This part fixes the crawler's swinging cable tail to the rear wall of the hull. Take the middle of the tail's horizontal hinge pin as datum.

The wall is flat and 39 mm ahead. In it, level with the pin, sits an 8-pole socket insert with a 3 mm key pin 11.6 mm below its centre, standing 3 mm out. Your part holds the mating plug insert, 16 mm across and 7 mm long, with a 2 mm peg on its back 6.5 mm below centre. A 16 mm valve flange on the wall is centred 28.5 mm below datum.

The 12 mm pin is fixed in your part. The tail's fork is 18.4 mm wide inside, and its floor lies 15 mm behind the pin. The tail must rest level against a stop and rise 90°.

Six 1 mm leads, four cores and two twisted pairs, arrive through the middle of the pin. The hinge runs in sewage, but the plug's solder joints must stay dry. The tether pulls straight back with up to 3 kN. Yearly need: 100.

Plate, lug and cable passage make one compact block, so at 100 a year it is milled from 6061-T6 and anodised.

The lug is 18 mm wide, 0.2 mm clear of the fork on each side. Its rear is rounded to 15 mm above the pin and square below. The square heel meets the fork's floor when the tail is level, and the round corner lets it rise. The pin is pressed into an 11.97 mm bore. At 3 kN the lug beside it sees 3000 / (18 × 18) = 9 MPa.

The plate is 48 x 40 x 9 mm, and its lower edge passes the valve by 0.5 mm. Four M4 screws carry 750 N each.

Behind the plug's seat, a 9 mm bore takes 9 mm of resin and a 6 mm six-hole seal, which stops on the step to a 7 mm wire way. So water from the hinge doesn't reach the joints. A shallow recess round the plug holds a 16 x 1 O-ring against the wall.

The part in build123d (millimetres):

```python
"""Tail foot."""

import math
from typing import NamedTuple
from build123d import *

ADD = Mode.ADD
CUT = Mode.SUBTRACT
X = Vector(1, 0, 0)
Y = Vector(0, 1, 0)
HERE = Location()
SIDES = (1, -1)


def spot(at, way, turn=0):
    """A place at a point, with its z axis along a main direction."""
    return Location(Plane(at, x_dir=Y if abs(way.X) > 0.5 else X, z_dir=way)) * Rot(0, 0, turn)


class Screws(NamedTuple):
    """A set of like screws. grip: from the head's seat to the mouth of the thread. sealed: with an O-ring under the head.
    All go in with medium thread locker."""

    kind: str
    d: float
    length: float
    grip: float
    seats: list
    sealed: bool = False

    def at(self, *places):
        return self._replace(seats=[place * seat for place in places for seat in self.seats])

    def seen_from(self, place):
        return self.at(place.inverse())


def screws(kind, d, length, grip, way, points, sealed=False):
    return Screws(kind, d, length, grip, [spot(p, way) for p in points], sealed)


CAP = "Cap screw"
FLAT = "Flat screw"
CLEARANCE = {2: 2.4, 2.5: 2.9, 3: 3.4, 4: 4.5, 5: 5.5, 6: 6.6}
COUNTERBORE = {2: 4.2, 2.5: 5.1, 3: 6.2, 4: 7.8, 5: 9.5, 6: 11}
LEAD = 0.5  # lead-in of bores and shaft ends
CORD_GAP = 0.8
INSERT_D = 16
INSERT_LENGTH = 7
INSERT_WAY = 9
KEY_PIN = (0, -11.6)
INSERT_PEG, PEG_D, PEG_LENGTH = (0, -6.5), 2, 1.8  # a peg on each insert's back clocks it to the key pin
FOOT_X, LUG_R, LUG_Y = (30, 39), 15, 9
TAIL_PIN_D = 12
FOOT_FACE = spot((FOOT_X[1], 0, 0), X)
POTTING = 9
CORE_SEAL = 6
FOOT_SCREWS = screws(CAP, 4, 10, 5, -X, [(FOOT_X[1] - 5, s * 18.5, z) for s in SIDES for z in (-14, 14)])


def outline(*corners):
    """A face through corners (x, y), or (x, y, radius) where one is rounded."""
    points, ends, edges = [Vector(*c[:2]) for c in corners], [], []
    for k, (corner, p) in enumerate(zip(corners, points)):
        a, b = (points[k - 1] - p).normalized(), (points[(k + 1) % len(points)] - p).normalized()
        r, half = corner[2] if len(corner) > 2 else 0, math.acos(max(-1, a.dot(b))) / 2
        ends.append((p + a * r / math.tan(half), p + b * r / math.tan(half)))
        if r:
            edges.append(Edge.make_three_point_arc(ends[-1][0], p + (a + b).normalized() * (r / math.sin(half) - r), ends[-1][1]))
    edges += [Edge.make_line(ends[k - 1][1], ends[k][0]) for k in range(len(ends)) if (ends[k - 1][1] - ends[k][0]).length > 1e-6]
    return facing_up(edges)


def facing_up(edges):
    face = Face(Wire.combine(edges)[0])
    return face if face.normal_at().Z > 0 else -face


def rect(x0, x1, y0, y1, r=0):
    return outline((x0, y0, r), (x1, y0, r), (x1, y1, r), (x0, y1, r))


def lathe_section(profile):
    """A half section through (diameter, z), or (diameter, z, chamfer)."""
    points, corners = [Vector(p[0] / 2, p[1]) for p in profile], []
    for k, (step, p) in enumerate(zip(profile, points)):
        near = (points[k - 1], points[(k + 1) % len(points)])
        corners += [p + (q - p).normalized() * step[2] for q in near] if len(step) > 2 else [p]
    return Plane.XZ * outline(*[(c.X, c.Y) for c in corners])


def along_x(sketch, x0, x1, mode=ADD):
    extrude(Plane.YZ.offset(x0) * sketch, x1 - x0, dir=X, mode=mode)


def along_y(sketch, y0, y1, mode=ADD):
    extrude(Plane.XZ.offset(-y0) * sketch, y1 - y0, dir=Y, mode=mode)


def turned(*profile, at=(HERE,), mode=ADD):
    """A profile revolved about the z axis of each place."""
    shape = revolve(lathe_section(profile), Axis.Z, mode=Mode.PRIVATE)
    add([place * shape for place in at], mode=mode)


def bore(at, *steps, lead=LEAD):
    """A stepped hole into each place, along its -z: (diameter, depth) from the mouth on."""
    profile, top = [(0, 0), (steps[0][0] + 2 * lead, 0)], -lead
    for d, depth in steps:
        profile += [(d, top), (d, -depth)] if top else [(d, -depth)]
        top = -depth
    turned(*profile, (0, top), at=at, mode=CUT)


def hole(at, d, depth):
    bore(at, (d, depth), lead=0)


def clear(set_, sunk=0):
    """Clearance holes for a set of screws, countersunk, or counterbored up to sunk above the seat."""
    d, head = CLEARANCE[set_.d], 2.24 * set_.d if set_.kind == FLAT else COUNTERBORE[set_.d]
    mouth = [(0, sunk), (head, sunk)] if sunk else [(0, 0)]
    turned(*mouth, (head, 0), (d, -(head - d) / 2 if set_.kind == FLAT else 0), (d, -set_.grip - 0.5), (0, -set_.grip - 0.5), at=set_.seats, mode=CUT)


def insert_seat(face):
    """Behind a mating face: an insert's seat, the floor that it stops on, and the hole for its peg."""
    hole([face], INSERT_D, INSERT_LENGTH)
    hole([face * Pos(*INSERT_PEG, -INSERT_LENGTH)], PEG_D + 0.05, PEG_LENGTH + 0.7)


def key_pin_hole(face):
    hole([face * Pos(*KEY_PIN)], 3.1, 4)


with BuildPart() as foot:
    along_x(rect(-24, 24, -20, 20, 5), *FOOT_X)
    along_y(outline((FOOT_X[0], -LUG_R), (FOOT_X[0], LUG_R), (-LUG_R, LUG_R, LUG_R), (-LUG_R, -LUG_R)), -LUG_Y, LUG_Y)  # the square heel holds the tail level
    bore([spot((0, s * LUG_Y, 0), s * Y) for s in SIDES], (TAIL_PIN_D - 0.03, LUG_Y))
    bore([FOOT_FACE], (18.6, CORD_GAP), (INSERT_WAY, INSERT_LENGTH + POTTING + CORE_SEAL), (7, FOOT_X[1]), lead=0)
    insert_seat(FOOT_FACE)
    key_pin_hole(FOOT_FACE)
    clear(FOOT_SCREWS, sunk=4)

result = foot.part
```
